- Gives the open end of a thin-walled vacuum box a face to which a removable cover seals.
- Datum: centre of the box's end face. The box measures 90 x 32 outside and 82 x 24 inside.
- The cover's flat face lies 5 mm beyond the datum. The cover is 110 x 56, with a register 85.8 x 27.8, corners R3.5, standing 1 mm towards the box.
- Six M5 screws pass through to threads in the cover, at -49, -20 and +49 across the width, 22.5 above and below centre.
- Seal: FKM O-ring, 73 x 2.
- The mechanism pushes the cover outwards with up to 450 N.
- High vacuum, 150 °C bake, no crevice open to the vacuum that can't be pumped out.
- Quantity: 400 a year.

The box is too thin to seal on, so the flange slips over its end and is welded to it. I mill it from 304 plate, 110 x 56 x 9 mm. A socket 90.4 x 32.4 mm and 4 mm deep takes the box; 4 mm corner reliefs clear its square corners and vent the joint.

The mouth is 86 x 28 mm, larger than the box's inside. That exposes a 2 mm ledge of the box's end all round, where the weld can be laid from the vacuum side. The mouth also centres the cover's register with 0.2 mm of play.

The O-ring groove is 1.5 mm deep, for 25% squeeze with the faces metal to metal, and 2.7 mm wide, so the cord fills 78% of it. It runs inside the screws, with at least 1.4 mm of land to their 5.5 mm holes. Face, groove and mouth edge are finished after welding, which would otherwise warp them.

CAD program (OpenSCAD, mm):

```openscad
// Body flange. z = 0 is its back, 4 mm behind the datum (the box's end face is at z = 4); z points to the cover, y up.

$fn = 96;

EDGE = 0.3;  // broken edges
WELD_PLAY = 0.4;  // of what fits in or round the welded box
CLEAR_M5 = 5.5;  // clearance hole of an M5 screw
BODY_W = 90;
BODY_H = 32;
SOCKET = 4;  // of the box in the flange
FLANGE_W = 110;
FLANGE_H = 56;
FLANGE_T = 9;
RELIEF_D = 4;
MOUTH = [86, 28, 3.5];  // width, height, corner: leaves a ledge of 2 on the box's end for the weld
SEAL_PATH = [92, 34, 7];
SEAL_W = 2.7;
SEAL_DEPTH = 1.5;
BONNET_SCREWS = [for (y = [-49, -20, 49], z = [-22.5, 22.5]) [y, z]];
eps = 0.01;

module rounded_rectangle(w, h, r) {
    offset(r = r)
        square([w - 2 * r, h - 2 * r], center = true);
}

// Box on z = 0 with all its edges chamfered
module chamfered_box(w, h, t, c) {
    translate([0, 0, t / 2])
        hull() {
            cube([w, h - 2 * c, t - 2 * c], center = true);
            cube([w - 2 * c, h, t - 2 * c], center = true);
            cube([w - 2 * c, h - 2 * c, t], center = true);
        }
}

// Takes a square-cornered piece; the reliefs also vent it.
module socket(w, h, play) {
    square([w + play, h + play], center = true);
    for (x = [-w / 2, w / 2], y = [-h / 2, h / 2])
        translate([x, y])
            circle(d = RELIEF_D);
}

module seal_groove() {
    w = SEAL_PATH[0];
    h = SEAL_PATH[1];
    r = SEAL_PATH[2];
    difference() {
        rounded_rectangle(w + SEAL_W, h + SEAL_W, r + SEAL_W / 2);
        rounded_rectangle(w - SEAL_W, h - SEAL_W, r - SEAL_W / 2);
    }
}

difference() {
    chamfered_box(FLANGE_W, FLANGE_H, FLANGE_T, EDGE);

    translate([0, 0, -eps])
        linear_extrude(SOCKET + eps)
            socket(BODY_W, BODY_H, WELD_PLAY);

    translate([0, 0, -eps])
        linear_extrude(FLANGE_T + 2 * eps)
            rounded_rectangle(MOUTH[0], MOUTH[1], MOUTH[2]);

    translate([0, 0, FLANGE_T - SEAL_DEPTH])
        linear_extrude(SEAL_DEPTH + eps)
            seal_groove();

    for (p = BONNET_SCREWS)
        translate([p[0], p[1], -eps])
            cylinder(d = CLEAR_M5, h = FLANGE_T + 2 * eps);
}
```
